Design a right-handed propeller for a small underwater vehicle that pushes as often astern as ahead. It turns at 3,000 rpm in a duct of 65 mm bore and should give 10 N from 0.065 N m, and 14 N briefly from 0.09 N m. Its shaft is 6 mm in diameter. Measured down the shaft from the top of that seat, a 2 mm cross pin, 10 mm long, has its centre at 2 mm, and a washer sits at 14.2 mm. A fixed flange lies 0.5 mm above the seat. The propeller must not be squeezed between pin and washer. The water holds sand. Seventy-five are made each year.

Twisted blades in this number suit sintering in PA12, which needs no mould.

Thrust is wanted both ways, so the blade sections are plain slots with both edges round, not foils with a nose and a tail. Three blades follow a 55 mm pitch: 36 degrees at 12 mm radius and 16 degrees near the tip. They are widest, 24 mm, at 19 mm radius. The propeller is about 61.5 mm across, which leaves some 1.7 mm to the duct.

Thickness falls from about 2.5 mm at the hub to 1.4 mm at the tip. A third of 14 N, acting some 14 mm out from the hub, bends the root with about 5 MPa.

The hub is 14 mm across and 14 mm long, so it keeps 0.2 mm of end play under the washer. Sintering can miss by 0.3 mm and use that up, so each hub's lower end is measured, and rubbed down where more than 11 mm stands below the slot's floor: pin and washer leave 11.2 mm. A slot 2.3 mm wide and 3 mm deep in its top takes the cross pin. It stops 1.7 mm short of the hub's outside. The thrust and expected torque have to be tested in water.

CAD program (CadQuery, mm):

```python
"""Right propeller."""

import math
import cadquery as cq

PROP_HUB, PROP_HUB_H, PROP_PITCH, BLADES = 14, 14, 55, 3
BLADE = [(5, 12, 2.6), (12, 18, 2.4), (19, 24, 2.1), (25, 23, 1.8), (28.5, 17, 1.6), (30.5, 8, 1.4)]  # radius, chord, thickness
PROP_SHAFT = 6
DRIVE_PIN = 2
DRIVE_PIN_L = 10

sections = [
    cq.Workplane("YZ", origin=(radius, 0, -PROP_HUB_H / 2))
    .slot2D(chord, thick, math.degrees(math.atan(PROP_PITCH / (2 * math.pi * radius))))
    .val()
    for radius, chord, thick in BLADE
]
blade = cq.Workplane(obj=cq.Solid.makeLoft(sections))

propeller = cq.Workplane("XY").circle(PROP_HUB / 2).extrude(-PROP_HUB_H).edges("<Z").chamfer(0.6)
for i in range(BLADES):
    propeller = propeller.union(blade.rotate((0, 0, 0), (0, 0, 1), 90 + i * 360 / BLADES))

propeller = propeller.cut(cq.Workplane("XY").circle((PROP_SHAFT + 0.2) / 2).extrude(-PROP_HUB_H))
propeller = propeller.cut(
    cq.Workplane("XY").rect(DRIVE_PIN_L + 0.6, DRIVE_PIN + 0.3).extrude(-1.5 * DRIVE_PIN)
)  # takes the drive pin

result = propeller
```
